This arm joins a folding quadcopter's body to its front right rotor and houses the drive; 100,000 are made a year. Sizes are in mm from the point where the motor's axis, along the arm, meets the vertical rotor axis, with x outward: the hinge post, 5.5 across, stands at x -78.5 in a gap from z -7.9 to 1, a spring nose presses the eye there with 17 N and must hold it at both ends of a 110° fold, at 148° from x when open and -102° when folded, where the ends of an opening in the body's wall stop the arm's sides, and two 1.1 leads leave past the hinge. An 8.5 x 23 motor starts at x -11.85, two 2 x 5 x 2.5 bearings have outer faces at z -4 and 9.5, a cover closes the underside at z -5.2 with 1.4 screws at (-11.2, ±7.8) and (-46.5, 0), a leg screws on at x 14.4, a guard has 3 x 1 tongues at (11, ±9), whose barbs catch at z 1.8, and 10 N may push sideways at the rotor.

Everything enters from below or lies on a vertical axis, so the arm is an open channel in ABS, 12 mm wide with 1.2 mm walls, and the mould needs no slide. A sideways 10 N gives at most 785 N mm. The channel's section modulus is about 115 mm³ near its root, so it sees about 7 MPa.

The roof steps down from z 6 to 0.7 toward the hinge, to fit the gap there. A cam round the eye, 7.25 mm in radius, has a flank near each end of the fold, and the spring's nose slides down it and pulls the arm to its stop.

Two saddles carry the motor, with eight slots in the roof for air. The bearings press by 0.04 mm into a tube that hangs from the pod's roof. The guard's sockets and the leg's lug stand outside the pod. A slit 1.02 mm wide grips the leads before they reach the moving hinge.

The part in CadQuery (millimetres):

```python
"""Front right arm."""

import cadquery as cq
from math import cos, radians, sin, tan

SMALL_PILOT, SMALL_CLEAR, SMALL_HEAD = 1.1, 1.6, 3.0  # 1.4 screws
BOSS_D = 3.2
RIB = 1.2
LEAD_IN = 0.3
SEAM_FRONT = 47.5  # height of the seam between the body's two shells, at the front hinges
ARM_L = 78.5
ANGLE_FRONT, FOLD = -32, 110
EYE_BORE, EYE_HUB_D, EYE_R, EYE_H, EYE_PLAY = 5.85, 7.9, 6.6, 8.6, 0.3
EYE_RIM_H = 5  # the leads leave the eye under its short inner rim
LEAD_D, CLIP_X, CLIP_Y = 1.1, -66, 3.2  # AWG 24 motor leads, and the slit that grips them near the eye
CAM_R, CAM_FLANKS = 7.25, ((4, 17), (7, 15))  # radius of the cam; degrees from the spring's nose to the foot and the top of each flank
ARM_WALL, ARM_HALF, ARM_TOP, SPLIT = 1.2, 6, 6, -5.2
AXIS_FRONT = 46.5  # height of the motors' axes
POD_R = 11.75
POD_TOP = 9.5
POD_EDGE = 2.2
COVER_T, COVER_END = 1.3, -56.3
STEP_AT, STEP_SKEW, STEP_RUN = 18.2, 0.95, 4.5  # a front arm steps down to its root along a skew crease
SLOT_X, SLOT_PITCH, SLOT_Y, SLOT_L, SLOT_W = -14.2, 7.5, 2.6, 4.8, 1.6
VENT_R, VENT_W, VENT_ARC, SCOOP_R, SCOOP_DEEP = 8.3, 1.5, 36, 7, 0.5
LABEL_X, LABEL_H = (-61, -43), 3.6
COVER_SCREWS = [(-11.2, 7.8), (-11.2, -7.8), (-46.5, 0)]
LEG_SCREW_X, LUG_X, LUG_TOP = 14.4, 17.5, -2.3
LEG_KEY_X, LEG_KEY_Y = (13, 15.4), (2, 3.6)  # two keys clock a leg
LEG_HALF = 5.6
GUARD_PEG = (11, 9)
PEG_W = 3
PEG_T = 1
PEG_L = 7
PEG_BARB = 0.5
PEG_PLAY = 0.1
SOCKET_DRAFT = 1.5
MOTOR_D = 8.5
MOTOR_X = -11.85
SADDLES = [SLOT_X - SLOT_PITCH * k for k in (0.5, 2.5)]
BEARING_D = 5
BEARING_W = 2.5
BEARING_LOW = -4
TUBE_D = 7.2
BEARING_GRIP = 0.04

EYE_TOP = SEAM_FRONT - AXIS_FRONT - EYE_PLAY
LEAD_SIDE = -1  # the leads run on the outside of the fold, so that folding winds them round the eye's hub and no wall sweeps over them
LEAD_HEIGHT = EYE_TOP - (EYE_H + EYE_RIM_H) / 2


def slope(angle):
    return tan(radians(angle))


def polar(r, angle):
    return r * cos(radians(angle)), r * sin(radians(angle))


def pin(d, z0, z1, draft=0.5):
    """A boss or core pin that grows from z0 and is d across at its free end z1."""
    profile = [(0, z0), (d / 2 + abs(z1 - z0) * slope(draft), z0), (d / 2, z1), (0, z1)]
    return cq.Workplane("XZ").polyline(profile).close().revolve(360, (0, 0, 0), (0, 1, 0))


def mouth(d, z, way):
    """The lead-in of a bore that runs up (way 1) or down from z."""
    return pin(d - 0.2, z - 0.1 * way, z + (LEAD_IN + 0.1) * way, 45)


def rounded(plane, corners, inset=0):
    """An outline on a workplane with corners (u, v, radius), counter-clockwise, moved in by inset."""
    points, ends = [cq.Vector(c[0], c[1]) for c in corners], []
    for k, p in enumerate(points):
        back, on = (points[k - 1] - p).normalized(), (points[(k + 1) % len(points)] - p).normalized()
        half, into = back.getAngle(on) / 2, (back + on).normalized()
        convex = 1 if on.cross(back).z > 0 else -1
        p = p + into * (convex * inset / sin(half))
        r = max(corners[k][2] - convex * inset, 0.3) if len(corners[k]) > 2 and corners[k][2] else 0
        ends.append([p + back * (r / tan(half)), p + into * (r / sin(half) - r), p + on * (r / tan(half))] if r else [p])
    outline = plane.moveTo(ends[0][0].x, ends[0][0].y)
    for k, arc in enumerate(ends):
        if len(arc) > 1:
            outline = outline.threePointArc(arc[1], arc[2])
        if k + 1 < len(ends):
            outline = outline.lineTo(ends[k + 1][0].x, ends[k + 1][0].y)
    return outline.close()


def prism(corners, z0, z1, draft=0.5):
    """A pad or pocket that grows from z0 and has this outline at its free end z1."""
    base = rounded(cq.Workplane("XY", origin=(0, 0, z0)), corners, -abs(z1 - z0) * slope(draft))
    return rounded(base.workplane(offset=z1 - z0), corners).loft(ruled=True)


def rib(x0, x1, y0, y1, z0, z1, draft=0.5, r=0):
    """The same, with a rectangle for its outline."""
    (x0, x1), (y0, y1) = sorted((x0, x1)), sorted((y0, y1))
    return prism([(x0, y0, r), (x1, y0, r), (x1, y1, r), (x0, y1, r)], z0, z1, draft)


def under_arm():
    """All that lies below the open edge of an arm's channel."""
    low, rim = EYE_TOP - EYE_H, EYE_TOP - EYE_RIM_H
    edge = [(60, SPLIT), (COVER_END - 0.2, SPLIT), (11 - ARM_L, low), (1.5 - ARM_L, low), (-1.5 - ARM_L, rim), (-50 - ARM_L, rim)]
    return cq.Workplane("XZ", origin=(0, 50, 0)).polyline([*edge, (-50 - ARM_L, -50), (60, -50)]).close().extrude(100)


def arm_form(inset):
    """The outside of a left arm, or what lies that far inside it: channel, eye and pod."""
    top, low, root = ARM_TOP - inset, -13 - inset, EYE_TOP - inset
    half = [ARM_HALF - inset - (z - SPLIT) * slope(1) for z in (low, top)]
    pod = pin(2 * (POD_R - inset - (POD_TOP - inset - SPLIT) * slope(1)), low, POD_TOP - inset, 1)
    pod = pod.faces(">Z").edges().fillet(POD_EDGE - inset)

    edge = max(1 - inset, 0.3)
    channel = rounded(
        cq.Workplane("YZ", origin=(-ARM_L, 0, 0)),
        [(-half[0], low), (half[0], low), (half[1], top, edge), (-half[1], top, edge)],
    ).extrude(ARM_L - 2)

    run = STEP_RUN * (top + 2 - root) / (top - root)
    outlines = []
    for y in (-8, 8):
        x = STEP_AT + STEP_SKEW * y + inset - ARM_L
        corners = [(-ARM_L - 5, y, root), (x, y, root), (x + run, y, top + 2), (-ARM_L - 5, y, top + 2)]
        outlines.append(cq.Wire.makePolygon(corners, close=True))
    step = cq.Workplane(obj=cq.Solid.makeLoft(outlines, True))

    eye = pin(2 * (EYE_R - inset), low, root, 0.6).translate((-ARM_L, 0, 0))
    return channel.cut(step).union(eye).union(pod)


def saddle(x, half, z0, z1, seat):
    """A rib across the channel with a round seat about the motor's axis."""
    motor = cq.Workplane("YZ", origin=(x - 2, 0, 0)).circle(seat / 2).extrude(4)
    return rib(x - RIB / 2, x + RIB / 2, -half, half, z0, z1).cut(motor)


def motor_notch():
    """The way in for the motor's nose and pinion, through the pod's wall."""
    return rounded(
        cq.Workplane("YZ", origin=(MOTOR_X - 1, 0, 0)),
        [(-2.15, -14), (2.15, -14), (1.95, 1.95, 1.8), (-1.95, 1.95, 1.8)],
    ).extrude(3.5)


def label_field():
    profile = [(-ARM_HALF - 1, SPLIT - 6), (0.2 - ARM_HALF, SPLIT - 6), (0.1 - ARM_HALF, SPLIT + LABEL_H), (-ARM_HALF - 1, SPLIT + LABEL_H)]
    return cq.Workplane("YZ", origin=(LABEL_X[0], 0, 0)).polyline(profile).close().extrude(LABEL_X[1] - LABEL_X[0])


def lobe(x, y, d, z0, z1):
    """A boss outside the pod, tied to its wall."""
    at = cq.Vector(x, y)
    out = at.normalized() * (d / 2)
    side, root = cq.Vector(-out.y, out.x), at.normalized() * (POD_R - 3)
    corners = [(root - side, 0), (at + out - side, d / 2 - 0.1), (at + out + side, d / 2 - 0.1), (root + side, 0)]
    return prism([(p.x, p.y, r) for p, r in corners], z0, z1, 1)


def lead_clip():
    """A cross rib with a slit that pinches both leads."""
    y = CLIP_Y * LEAD_SIDE
    slit = rib(CLIP_X - 2, CLIP_X + 2, y - LEAD_D / 2 + 0.04, y + LEAD_D / 2 - 0.04, EYE_TOP - EYE_H - 1, LEAD_HEIGHT + LEAD_D)
    clip = rib(CLIP_X - RIB / 2, CLIP_X + RIB / 2, -9, 9, EYE_TOP, EYE_TOP - EYE_H)
    return clip.intersect(arm_form(ARM_WALL / 2)).cut(slit)


def detent_cam():
    nose = 180 - (ANGLE_FRONT + FOLD)
    first, first_top = (nose + angle for angle in CAM_FLANKS[0])
    last, last_top = (nose + FOLD - angle for angle in CAM_FLANKS[1])
    outline = (
        cq.Workplane("XY", origin=(-ARM_L, 0, EYE_TOP))
        .moveTo(*polar(CAM_R, last_top))
        .lineTo(*polar(EYE_R, last))
        .lineTo(*polar(EYE_R - 0.5, last))
        .threePointArc(polar(EYE_R - 0.5, (first + last) / 2), polar(EYE_R - 0.5, first))
        .lineTo(*polar(EYE_R, first))
        .lineTo(*polar(CAM_R, first_top))
        .threePointArc(polar(CAM_R, (first_top + last_top) / 2), polar(CAM_R, last_top))
        .close()
        .val()
    )
    foot = outline.offset2D(EYE_H * slope(0.5), "intersection")[0].translate(cq.Vector(0, 0, -EYE_H))
    return cq.Workplane(obj=cq.Solid.makeLoft([outline, foot]))


def pod_vent():
    """A slot along an arc about the pod's axis, centred on +x."""
    end = VENT_ARC / 2 - 5
    inner, outer = VENT_R - VENT_W / 2, VENT_R + VENT_W / 2
    return (
        cq.Workplane("XY", origin=(0, 0, POD_TOP + 1))
        .moveTo(*polar(outer, -end))
        .threePointArc((outer, 0), polar(outer, end))
        .tangentArcPoint(polar(inner, end), relative=False)
        .threePointArc((inner, 0), polar(inner, -end))
        .tangentArcPoint(polar(outer, -end), relative=False)
        .close()
        .extrude(-3)
    )


def left_arm():
    ceiling, root = ARM_TOP - ARM_WALL / 2, EYE_TOP
    inner = ARM_HALF - ARM_WALL / 2
    peg_x, peg_y = GUARD_PEG
    eye = (-ARM_L, 0, 0)

    arm = arm_form(0)
    for x, y in COVER_SCREWS[:2]:
        arm = arm.union(lobe(x, y, 3.8, SPLIT - 1, 1))
    for side in (1, -1):  # sockets of the guard
        arm = arm.union(rib(peg_x - PEG_W / 2 - RIB, peg_x + PEG_W / 2 + RIB, side * 5.2, side * (peg_y + PEG_T / 2 + RIB), SPLIT - 1, SPLIT + PEG_L, 1, 0.8))
    # the lug that carries the leg
    lug = [(8, -LEG_HALF - 0.5), (LUG_X, 0.6 - LEG_HALF, 1), (LUG_X, LEG_HALF - 0.6, 1), (8, LEG_HALF + 0.5)]
    arm = arm.union(prism(lug, SPLIT - 1, LUG_TOP, 1))
    arm = arm.cut(arm_form(ARM_WALL))

    # the pod's wall goes on across the channel and stops the motor
    bulkhead = rib(MOTOR_X + 0.1, MOTOR_X + 1.3, -inner, inner, ceiling, SPLIT, 0.5).cut(motor_notch())
    arm = arm.union(bulkhead)
    for x in SADDLES:
        arm = arm.union(saddle(x, inner, ceiling, 0, MOTOR_D))
    arm = arm.union(lead_clip())
    arm = arm.union(pin(BOSS_D, ceiling, SPLIT).translate((*COVER_SCREWS[2], 0)))

    web = rib(EYE_BORE / 2 + 0.5, 12, -RIB / 2, RIB / 2, root, root - EYE_H)
    web = web.rotate((0, 0, 0), (0, 0, 1), -42 * LEAD_SIDE).translate(eye)
    arm = arm.union(web.intersect(arm_form(ARM_WALL / 2)))  # ties the eye's hub to the wall that the leads leave free
    arm = arm.union(pin(TUBE_D, POD_TOP - 0.5, BEARING_LOW))  # bearing tube
    arm = arm.union(pin(2 * VENT_R, POD_TOP - 0.5, POD_TOP - ARM_WALL - 0.3, 5))  # the roof is thicker round it, under the scoops
    arm = arm.union(detent_cam())
    arm = arm.cut(under_arm())

    arm = arm.union(pin(EYE_HUB_D, root - 0.5, root - EYE_H).translate(eye))
    arm = arm.cut(pin(EYE_BORE - 0.08, root - EYE_H - 1, root + 0.1).translate(eye))
    arm = arm.cut(mouth(EYE_BORE, root - EYE_H, 1).translate(eye))

    arm = arm.cut(pin(BEARING_D - 0.9, BEARING_LOW, POD_TOP))
    for z, way in ((BEARING_LOW, 1), (POD_TOP, -1)):
        arm = arm.cut(pin(BEARING_D - BEARING_GRIP, z - way, z + way * BEARING_W, 0))
        arm = arm.cut(mouth(BEARING_D - BEARING_GRIP, z, way))
    for x, y in COVER_SCREWS:
        arm = arm.cut(pin(SMALL_PILOT - 0.04, SPLIT - 1, SPLIT + 4.6).translate((x, y, 0)))
    for side in (1, -1):
        arm = arm.cut(rib(peg_x - PEG_W / 2 - PEG_PLAY, peg_x + PEG_W / 2 + PEG_PLAY, side * (peg_y - PEG_T / 2 - PEG_BARB - 0.15), side * (peg_y + PEG_T / 2 + 0.05),
                          SPLIT - 1, SPLIT + PEG_L + 0.1, SOCKET_DRAFT))

    # the motor's vents
    slots = (
        cq.Workplane("XY", origin=(0, 0, ARM_TOP + 0.01))
        .pushPoints([(SLOT_X - k * SLOT_PITCH, y) for k in range(4) for y in (-SLOT_Y, SLOT_Y)])
        .slot2D(SLOT_L, SLOT_W)
        .extrude(-ARM_WALL - 0.02)
    )
    arm = arm.cut(slots)

    # the pod's vents
    for k in range(4):
        arm = arm.cut(pod_vent().rotate((0, 0, 0), (0, 0, 1), 45 + 90 * k))
    # a scoop leads down to each
    ball = cq.Workplane("XZ", origin=(VENT_R - VENT_W / 2, 0, POD_TOP + SCOOP_R - SCOOP_DEEP)).sphere(SCOOP_R)
    for k in range(4):
        scoop = ball.rotate((0, 0, 0), (0, 0, 1), 45 + 90 * k).intersect(pin(2 * VENT_R, POD_TOP - 1, POD_TOP + 1, 0))
        arm = arm.cut(scoop)

    arm = arm.cut(label_field())
    for side in (1, -1):
        arm = arm.union(rib(*LEG_KEY_X, side * LEG_KEY_Y[0], side * LEG_KEY_Y[1], SPLIT + 0.5, SPLIT - ARM_WALL))
    arm = arm.cut(pin(SMALL_CLEAR, SPLIT - 1, LUG_TOP, 0).translate((LEG_SCREW_X, 0, 0)))
    arm = arm.cut(pin(SMALL_HEAD, LUG_TOP + 1, SPLIT + COVER_T, 0).translate((LEG_SCREW_X, 0, 0)))
    return arm


result = left_arm().mirror("XZ")
```
